A holding brake grips a thin disc, and this hub ties the disc to the motor shaft. Count backward from a shoulder on the shaft that stops the hub.

The seat behind the shoulder is Ø6.97, and the hub is glued to it, since nothing else keeps it from sliding back. A key, 2 wide and 0.8 proud, lies there from 1 to 9. The disc is 2 thick and runs between 3.85 and 5.85. Its hole is an 11.15 mm square with the corners cut to Ø13.15, and it must slide along the hub by up to 0.15 when the brake opens. The parts round the disc have a Ø13.6 bore.

The brake comes on from behind as one assembled unit with the disc loose inside, so the hub has to find the hole by itself. It holds 0.32 N m. We build 5,000 motors a year.

The outline is an 11 mm square with corners at Ø13. It has 0.15 of play in the disc and 0.3 all round in the brake's bore. Square, bore and keyway all run straight through, so the hub is pressed from powder and sintered; the bore is then reamed to Ø7.

Its length of 9.5 covers the whole key. The torque puts 0.32 / 0.0035 = 91 N on the key's flank, which is little for sintered steel.

The keyway points at a corner of the square. There 2 mm of wall remains over it, against 1 mm under a flat. Only at the rear end does the cone thin this wall, to 0.4 at the edge; the key ends 0.5 short of that edge.

A 45° cone, 1.6 long, is turned on the rear end. It enters the loose disc first and centres it before the square engages. A small chamfer at the front end of the bore leads the hub onto its seat.

The part in CadQuery (millimetres):

```python
"""Brake hub. Its rear end lies on z = 0, and the shaft's shoulder at z = 9.5."""

import cadquery as cq

FIT = 0.03  # the keyway's clearance on each side of the key
HUB_SEAT_D = 7
KEY_W = 2
HUB_W = 11
HUB_D = 13
HUB_H = 9.5
HUB_EDGE = 0.3
HUB_NOSE = 1.6

nose = (
    cq.Workplane("XZ")
    .polyline([
        (HUB_D / 2 - HUB_NOSE, 0),
        (HUB_D / 2 + HUB_NOSE, 0),
        (HUB_D / 2 + HUB_NOSE, 2 * HUB_NOSE),
    ])
    .close()
    .revolve(360, (0, 0), (0, 1))
)

keyway = (
    cq.Workplane("XY")
    .box(HUB_SEAT_D / 2 + 1, KEY_W + 2 * FIT, HUB_H, centered=(False, True, False))
    .edges("|Z")
    .fillet(0.15)
)

hub = (
    cq.Workplane("XY")
    .transformed(rotate=(0, 0, 45))
    .rect(HUB_W, HUB_W)
    .extrude(HUB_H)
    .intersect(cq.Workplane("XY").circle(HUB_D / 2).extrude(HUB_H))
    .cut(nose)
    .faces(">Z")
    .workplane(origin=(0, 0, HUB_H))
    .cskHole(HUB_SEAT_D, HUB_SEAT_D + 2 * HUB_EDGE, 90)
    .cut(keyway)
)

result = hub
```
